A track's drive sprocket overhangs from a sealed hull wall. This part carries its shaft and joins the reducer inside to the wall. Distances run outward along the shaft from the wall's inner face.

- Wall: a 6 mm doubler with a 79 mm hole, then a 3 mm skirt with a 66.5 mm hole. Four 9 mm screw holes on a 100 mm circle, at 0 and 90 degrees. A 6.5 mm dowel hole in the doubler, at 49 mm radius and 157.5 degrees.
- Reducer: 80 mm spigot, 3 mm high; M8 threads, 14 mm deep, on a 95 mm circle at 45 degrees. Its turning hub, 40 mm across, stands 6 mm out from the face round the spigot. Its distance from the wall is open.
- Shaft: 25 mm, in two 6205 bearings (52 x 15 mm), with a 47 x 7 mm lip seal outside them. Its collar is made to suit.
- Sprocket: load 2.9 kN at 77 mm, hub face at 58 mm. Peak torque 140 N m.
- O-ring for the wall: 66 mm bore, 5 mm cord.
- Mud and water jets outside. 400 a year.

The overhung load decides the bearing spacing. With 32 mm between centres, the outer bearing takes 2.9 x 75.5 / 32 = 6.8 kN, under its static rating of about 7.8. Side by side it would take 11.

The housing is turned from aluminium. All its bores are cut in one chucking, so bearings, seal and reducer spigot share an axis. The outer bearing stops on a shoulder and a circlip holds the inner one. The 66 mm barrel leaves 7 mm of wall round the bearings and ends 7 mm short of the sprocket's hub.

The 116 mm flange lies flat on the wall, so the reducer's screw heads must sink into it. A 17 mm flange gives 9 mm for the heads and 8 mm beneath them. Between them are four M8 threads for the wall's screws, and a hole for a pressed dowel that sets the angle.

A 78 mm step, 2 mm high, enters the doubler's hole. It leaves 4 mm for the 5 mm O-ring, which it presses on the skirt.

The model, in FreeCAD:

```python
"""Bearing housing. z runs outward from the face that the reducer bears on."""

from math import cos, radians, sin
import FreeCAD as App
import Part
from FreeCAD import Vector

DOUBLER_T = 6
SHAFT_BEARING, BEARING_SPAN = (25, 33.6, 52, 15), 32  # 6205
SHAFT_CLIP = (55, 2.15, 2)  # DIN 472 52
SEAL_D = 47
FLANGE_D, FLANGE_T, BARREL_D, HOUSING_L, HOUSING_SHOULDER = 116, 17, 66, 68, 58
WALL_PCD, COUNTERBORE = 100, (15, 9)  # the counterbore is DIN 974, for M8
DOWEL_D = 6
DOWEL_AT = (49, 157.5)
DOWEL_PRESS = 0.02
REDUCER_PILOT = 80
PILOT_DEPTH = 3.5
REDUCER_PCD = 95
ORING_ROOM_D = 79
ORING_ROOM_H = 4
CLEAR = {3: 3.4, 4: 4.5, 5: 5.5, 6: 6.6, 8: 9}
LEAD_IN = 0.5
INNER_BEARING_Z = HOUSING_SHOULDER - BEARING_SPAN - SHAFT_BEARING[3]  # from the housing's inner face
HOUSING_STEP = (ORING_ROOM_D - 1, FLANGE_T + DOUBLER_T - ORING_ROOM_H)


def polar(r, angle):
    return (r * cos(radians(angle)), r * sin(radians(angle)))


FLANGE_HOLES = [polar(REDUCER_PCD / 2, 45 + 90 * k) for k in range(4)]
WALL_HOLES = [polar(WALL_PCD / 2, 90 * k) for k in range(4)]


def barrel(d, z0, z1, at=(0, 0)):
    """A cylinder along Z, on the Z axis unless at says otherwise."""
    return Part.makeCylinder(d / 2, z1 - z0, Vector(at[0], at[1], z0))


def break_rims(part, size, *rims):
    """Chamfers the round edges given as (diameter, z)."""
    circles = [e for e in part.Edges if isinstance(e.Curve, Part.Circle)]
    edges = [e for e in circles
             if any(abs(e.Curve.Radius - d / 2) < 1e-3 and (e.Curve.Center - Vector(0, 0, z)).Length < 1e-3
                    for d, z in rims)]
    return part.makeChamfer(size, edges)


part = barrel(FLANGE_D, 0, FLANGE_T)
part = part.fuse(barrel(HOUSING_STEP[0], FLANGE_T, HOUSING_STEP[1]))  # presses the O-ring on the wall
part = part.fuse(barrel(BARREL_D, FLANGE_T, HOUSING_L)).removeSplitter()
part = part.cut(barrel(REDUCER_PILOT, 0, PILOT_DEPTH))
part = part.cut(barrel(SHAFT_BEARING[2], 0, HOUSING_SHOULDER))
part = part.cut(barrel(SEAL_D, 0, HOUSING_L))
part = part.cut(barrel(SHAFT_CLIP[0], INNER_BEARING_Z - SHAFT_CLIP[1], INNER_BEARING_Z))
part = part.removeSplitter()
part = break_rims(part, 1, (BARREL_D, HOUSING_L), (SEAL_D, HOUSING_L), (FLANGE_D, 0))
part = break_rims(part, LEAD_IN, (REDUCER_PILOT, 0), (SHAFT_BEARING[2], PILOT_DEPTH))
for at in FLANGE_HOLES:  # screws into the reducer
    part = part.cut(barrel(CLEAR[8], 0, FLANGE_T, at))
    part = part.cut(barrel(COUNTERBORE[0], FLANGE_T - COUNTERBORE[1], FLANGE_T, at))
for at in WALL_HOLES:  # threads for the screws through the wall
    part = part.cut(barrel(8, 0, FLANGE_T, at))
part = part.cut(barrel(DOWEL_D - DOWEL_PRESS, 0, FLANGE_T, polar(*DOWEL_AT)))

result = part.removeSplitter()
Part.show(result)
```
